- Joins a gearmotor, a wheel's bearing housing and a rubber-mounted axle on a small robot.
- Datum: the axle; z = 0 where the housing's flange seats, z outward, y up, x along the robot.
- Housing: 34.97 mm spigot, 2.7 mm long; four M4 screws on a 44 mm circle at 45°, reaching 7 mm in. The bearing inside it ends at z = -3.
- Gearbox: 42 mm across, face at z = -12, 25 mm pilot, four M4 threads on a 35 mm circle at 0 and 90°. A 57 mm motor flange starts at z = -43.
- Rubber pads: under y = -31.75, with M5 screws at x = ±20.5, z = -24.
- Two tie rails: against x = ±28, y = -26.75. Each has 3 mm dowels at z = -6.5 and -33 and an M4 screw at z = -15.
- Worst load: 450 N upward at z = 48.
- 400 a year.

Gearbox and wheel bearings share one shaft line, so their two registers decide how the part is made. It is milled from a block of 6061 on a five-axis machine in two set-ups, and both bores, 35 mm and 25 mm, are cut in the same one.

The upright is 12 mm thick and 56 mm wide, round over the axle. The gearbox screws go in from the wheel's side. Their heads sink 7.5 mm and leave 4.5 mm under them, so the housing can close over the top.

The pads can hardly resist tilt, as both M5 screws lie in one line. The 450 N acts 72 mm outside them, which makes 32 N m, and the rails must take it. The foot therefore runs 38 mm inward to hold dowels 26.5 mm apart: 32.4 / 0.0265 / 2 = 611 N on each. It stops 5 mm short of the motor's flange. Its two legs, 22 mm apart and 10 mm high, pass 3.4 mm clear of the gearbox and give the M5 screws their thread.

The model, in build123d:

```python
"""Drive bracket."""

import math
from build123d import *

WHEEL_R = 76
DOWEL = (3, 8)
BRACKET_T, BRACKET_W, FOOT_T, FOOT_L, FOOT_GAP = 12, 56, 10, 38, 22
FOOT_SCREWS = [(x, -24) for x in (-20.5, 20.5)]
RAIL_DOWELS = (-6.5, -33)
RAIL_DOWEL_DEPTH = 7
RAIL_SCREW, RAIL_TAP, RAIL_DRILL = -15, 9, 11.5
PAD_SPACER = (5.3, 8, 10)
GEAR_PILOT, GEAR_CIRCLE, GEAR_SEAT, GEAR_COUNTERBORE = 25, 35, 4.5, 7.5  # face of a 42 mm planetary gearbox
HOUSING_D = 35
HOUSING_SPIGOT = 3
HOUSING_CIRCLE = 44
BELLY, TRAY_T = 38, 2.5
FLOOR = BELLY + TRAY_T
PAD_SQUEEZED = (PAD_SPACER[2] - TRAY_T) / 2
CLEAR = {3: 3.4, 4: 4.5, 5: 5.5}


def polar(r, degrees):
    return r * math.cos(math.radians(degrees)), r * math.sin(math.radians(degrees))


def circle_of(diameter, count, start=0):
    return [polar(diameter / 2, start + 360 * k / count) for k in range(count)]


def chamfered(points):
    """An outline in which a corner (r, z, c) is broken by c."""
    out = []
    for k, p in enumerate(points):
        if not any(p[2:]):
            out.append(p[:2])
            continue
        for q in (points[k - 1], points[(k + 1) % len(points)]):
            share = p[2] / math.dist(p[:2], q[:2])
            out.append((p[0] + (q[0] - p[0]) * share, p[1] + (q[1] - p[1]) * share))
    return out


def half_section(*points):
    """The sketch of a round piece, as radius and height."""
    with BuildSketch(Plane.XZ) as section:
        Polygon(*chamfered(points), align=None)
    return section.sketch


def tapped_shape(d, core, thread, depth):
    """A tapped hole that goes down from z = 0 and ends in a 118 degree point."""
    with BuildPart() as hole:
        revolve(half_section((0, 0), (d / 2, 0), (d / 2, -thread), (core / 2, -thread), (core / 2, -depth), (0, -depth - 0.3 * core)), Axis.Z)
    return hole.part


def facing(x, y, z, way):
    """A place whose z points that way."""
    return Location(Plane((x, y, z), z_dir=way))


BRACKET_SOLE = FLOOR + PAD_SQUEEZED - WHEEL_R


def foot_sides(z):
    """On both sides of a bracket's foot, z outward."""
    return [facing(s * BRACKET_W / 2, BRACKET_SOLE + FOOT_T / 2, z, (s, 0, 0)) for s in (-1, 1)]


def bracket_outline():
    """The upright: round over the axle, with flat sides for the rails."""
    with BuildSketch() as outline:
        with BuildLine():
            crown = CenterArc((0, 0), BRACKET_W / 2, 0, 180)
            Polyline(crown @ 1, (-BRACKET_W / 2, BRACKET_SOLE), (BRACKET_W / 2, BRACKET_SOLE), crown @ 0)
        make_face()
    return outline.sketch


with BuildPart() as bracket:
    with Locations((0, BRACKET_SOLE, 0)):
        Box(BRACKET_W, FOOT_T, FOOT_L, align=(Align.CENTER, Align.MIN, Align.MAX))
        Box(FOOT_GAP, FOOT_T, FOOT_L, align=(Align.CENTER, Align.MIN, Align.MAX), mode=Mode.SUBTRACT)
    extrude(bracket_outline(), amount=BRACKET_T, dir=(0, 0, -1))
    revolve(half_section((0, 0), (HOUSING_D / 2 + 0.5, 0), (HOUSING_D / 2, -0.5), (HOUSING_D / 2, -HOUSING_SPIGOT), (GEAR_PILOT / 2, -HOUSING_SPIGOT),
                         (GEAR_PILOT / 2, 0.5 - BRACKET_T), (GEAR_PILOT / 2 + 0.5, -BRACKET_T), (0, -BRACKET_T)), Axis.Z, mode=Mode.SUBTRACT)
    with Locations(*circle_of(GEAR_CIRCLE, 4)):
        CounterBoreHole(CLEAR[4] / 2, GEAR_COUNTERBORE / 2, BRACKET_T - GEAR_SEAT, BRACKET_T)
    with Locations(*circle_of(HOUSING_CIRCLE, 4, 45)):
        Hole(4 / 2, BRACKET_T)
    with Locations(*[facing(x, BRACKET_SOLE, z, (0, -1, 0)) for x, z in FOOT_SCREWS]):
        Hole(5 / 2, FOOT_T)
    with Locations(*foot_sides(RAIL_SCREW)):
        add(tapped_shape(4, 3.3, RAIL_TAP, RAIL_DRILL), mode=Mode.SUBTRACT)
    with Locations(*[side for z in RAIL_DOWELS for side in foot_sides(z)]):
        add(tapped_shape(DOWEL[0], DOWEL[0] - 0.2, RAIL_DOWEL_DEPTH - 0.5, RAIL_DOWEL_DEPTH), mode=Mode.SUBTRACT)

result = bracket.part
```
